Under the rear cover of a robot joint, something has to keep out dust and splashes (IP54).

- The housing is a cast barrel, 120 mm outside and 111 to 112.5 inside. Its rim is cut by a plane tilted by 15° from square, and may be uneven by some tenths.
- The cover has a ledge parallel to that rim. Screwed down on its posts, the ledge stops 2 mm above the rim.
- Four M3 screws hold the plastic cover, so the closing force must stay low.
- It is opened at each repair.
- 3,000 are needed a year.

A round barrel cut at 15° has an oval rim, so a round ring would hang over it. Laid flat, the gasket is an ellipse: 124.0 × 119.8 mm outside and 117.4 × 113.4 inside. That keeps it on the rim all round, with a width of about 3.2.

The gap is 2 mm and the foam is 3 thick, so it is squeezed by a third. That takes up some tenths of unevenness and still seals. Solid rubber squeezed as far would push much harder on the plastic cover and its four screws. The foam is closed-cell, so it doesn't soak up water.

A flat outline without holes is die cut from sheet; the tool is only a bent steel rule.

CAD program (build123d, mm):

```python
"""Large cap gasket."""

from math import cos, radians
from types import SimpleNamespace as Sizes
from build123d import *

BOARD_Z, BOARD = 19, 1.6  # the drive board, above the carrier's deck
LARGE = Sizes(
    name="Large", rated=135, peak=207, speed=223,
    barrel=60, r=58, blend=4, front=-60.5, nose=-66, branch=70,
    crease_side=-29, crease_far=-52, crease_near=-64,
    edge=45.2, slant=15, top=80, cap_wall=2.5, cap_round=6, bead=7,
    recess=6, pilot=55.5, bolt=4, bolt_r=49.5, bolt_length=14, keyhole=8.6, locator=3, locator_length=10,
    well_r=17, rib_ring=41, rib=3.5, well_floor=48, room_r=55.4,
    bearing_r=53, race_r=39, race_rear=-47.5, roller=3.5, tilt=210, bearing_bolt=4, bearing_bolts=12, bearing_bolt_r=48, bearing_bolt_length=25,
    spigot_r=20, flange_bolt=5, flange_bolt_r=31, flange_bolt_length=12,
    gear=25, cup_z=-47, cup_r=31, boss_r=21, boss=3, cup_bore=10, cup_bolt=6, cup_bolts=8, cup_bolt_r=15, cup_bolt_length=12, cup_dowels=4,
    spline_r=42.5, spline=10, spline_flange=3, web=-13, spline_bolt=3,
    ball="6805", journal=12.5, ball_r=18.5, ball_w=7, preload=80, stub=11, shaft_r=14, nut_flats=27, nut_r=16,
    track_r=14, seal_r=17.5, retainer_r=30, retainer_bolt_r=26, web_boss_r=23,
    stator_r=43, gap_r=31, winding=4.5, stack=18, phase_r=35, phase_pitch=4.2, phase_wire=2, phase_notch=16,
    phase_angle=28, phase_off=0, poles="UVTW", rows=2, pegs=[(23.4, -6.3), (23.4, 6.3)], lead_drop=51, lead_notch=48.3,  # T: the winding's thermistor
    header_mouth=30, header=(20, 18), motor_plug=(10.4, 18, 9.6), plug_nose=9.2, header_rows=(7.3, 12.8), header_hole=1.8,  # Molex Mini-Fit Jr
    carrier_z=30, deck=40, carrier_r=54.5, carrier_bore=16, carrier_bolt=4, carrier_bolt_r=49, carrier_bolt_length=14,
    pin_r=28, ring_r=16, plate_r=38, spacer_r=33, clip=1.2, groove=10.5,  # DIN 471 22 x 1.2
    clutch=0.9, clutch_free=1.55, clutch_sheet=0.6, clutch_force=220, clutch_r=20, disc_r=19,
    post_r=50, post_angles=(45, 135, 225, 315), post=33, board_r=53, riser=52, terminal_pitch=5.08, terminal_depth=5,
    edge_power=(39, -6), edge_bus=(39, -17), centre_power=(-24, 3), centre_bus=(-16, -9),
)
WRIST = Sizes(
    name="Wrist", rated=14, peak=34, speed=237,
    barrel=38.5, r=37.5, blend=3, front=-41.5, nose=-47, branch=51,
    crease_side=-23, crease_far=-35, crease_near=-43,
    edge=33, slant=13, top=62, cap_wall=2, cap_round=2.5, bead=5.5,
    recess=4.5, pilot=35.5, bolt=3, bolt_r=30.5, bolt_length=12, keyhole=6.8, locator=2.5, locator_length=8,
    well_r=10, rib_ring=25, rib=2.6, well_floor=30.5, room_r=34.6,
    bearing_r=33.5, race_r=23.5, race_rear=-33.5, roller=2.1, tilt=70, bearing_bolt=3, bearing_bolts=8, bearing_bolt_r=29.5, bearing_bolt_length=18,
    spigot_r=13, flange_bolt=3, flange_bolt_r=19, flange_bolt_length=10,
    gear=14, cup_z=-33, cup_r=17.8, boss_r=12.5, boss=2.4, cup_bore=5.5, cup_bolt=4, cup_bolts=6, cup_bolt_r=9, cup_bolt_length=8, cup_dowels=0,
    spline_r=25, spline=6, spline_flange=2.5, web=-9.5, spline_bolt=2.5,
    ball="6803", journal=8.5, ball_r=13, ball_w=5, preload=50, stub=7.5, shaft_r=9.75, nut_flats=19, nut_r=11.5,
    track_r=10, seal_r=13, retainer_r=22, retainer_bolt_r=18, web_boss_r=15.5,
    stator_r=26, gap_r=15.5, winding=3.5, stack=12, phase_r=16.5, phase_pitch=3, phase_wire=1.4, phase_notch=10,
    phase_angle=0, phase_off=12, poles="UVW", rows=1, pegs=[(10.3, 0)], lead_drop=29.5, lead_notch=28,
    header_mouth=15, header=(9.9, 12.6), motor_plug=(7.6, 9.9, 4.4), plug_nose=6.4, header_rows=(4.32,), header_hole=1,  # Molex Micro-Fit 3.0
    carrier_z=22, deck=29, carrier_r=34, carrier_bore=11.5, carrier_bolt=3, carrier_bolt_r=30, carrier_bolt_length=10,
    pin_r=20, ring_r=12, plate_r=29, spacer_r=23, clip=1, groove=7.15,  # DIN 471 15 x 1
    clutch=0.5, clutch_free=0.9, clutch_sheet=0.35, clutch_force=60, clutch_r=13, disc_r=12.5,
    post_r=30, post_angles=(60, 180, 300), post=28, board_r=33, riser=32.6, terminal_pitch=3.5, terminal_depth=4.5,
    edge_power=(22.5, -0.5), edge_bus=(22, -8.5), centre_power=(-20, 2), centre_bus=(-13, -7),
)
RETAINER = 5
RETAINER_FLANGE = 3
NIP = 0.15  # left under the retainer's flange, so that its hub bears on the narrowest ring that the bearing's tolerance allows
for s in (LARGE, WRIST):
    s.seat = s.branch - s.recess  # floor of the side face
    s.plate = s.recess + 0.5  # thickness of a keyhole plate
    s.face = s.front - 10 - s.recess  # face of the output flange, beyond a seam of 10
    s.race_z = s.nose - 0.5  # face of the output bearing's inner ring
    s.rim = s.edge + 2  # the cap's bead laps the housing by 2
    s.spigot_z = s.carrier_z - 2
    s.cam_z = s.web - s.spline - 0.5  # front of the wave generator
    s.cam_seat = s.web - 1
    s.journal_z = s.cam_seat + 0.5  # the shaft's step stays clear of the wave generator, which bears on the seal sleeve
    s.web_face = s.web + RETAINER_FLANGE + NIP
    s.ball_z = s.web + RETAINER  # front of the rotor's fixed bearing
    s.ball_seat = s.ball_z + s.ball_w
    s.bearing_seat = s.race_rear + s.spline_flange
    s.board_top = s.deck + BOARD_Z + BOARD
    s.socket_r = s.board_r - 7  # mouths of the sockets under the board's edge
GASKET = 3


def gasket_axes(s):
    """Half axes of the gasket's outer and inner edge."""
    return [(r / cos(radians(s.slant)), r) for r in (s.barrel - 0.1, s.barrel - 3.3)]


s = LARGE

outer, inner = gasket_axes(s)
with BuildPart() as piece:
    with BuildSketch():
        Ellipse(*outer)
        Ellipse(*inner, mode=Mode.SUBTRACT)
    extrude(amount=GASKET)

result = piece.part
```
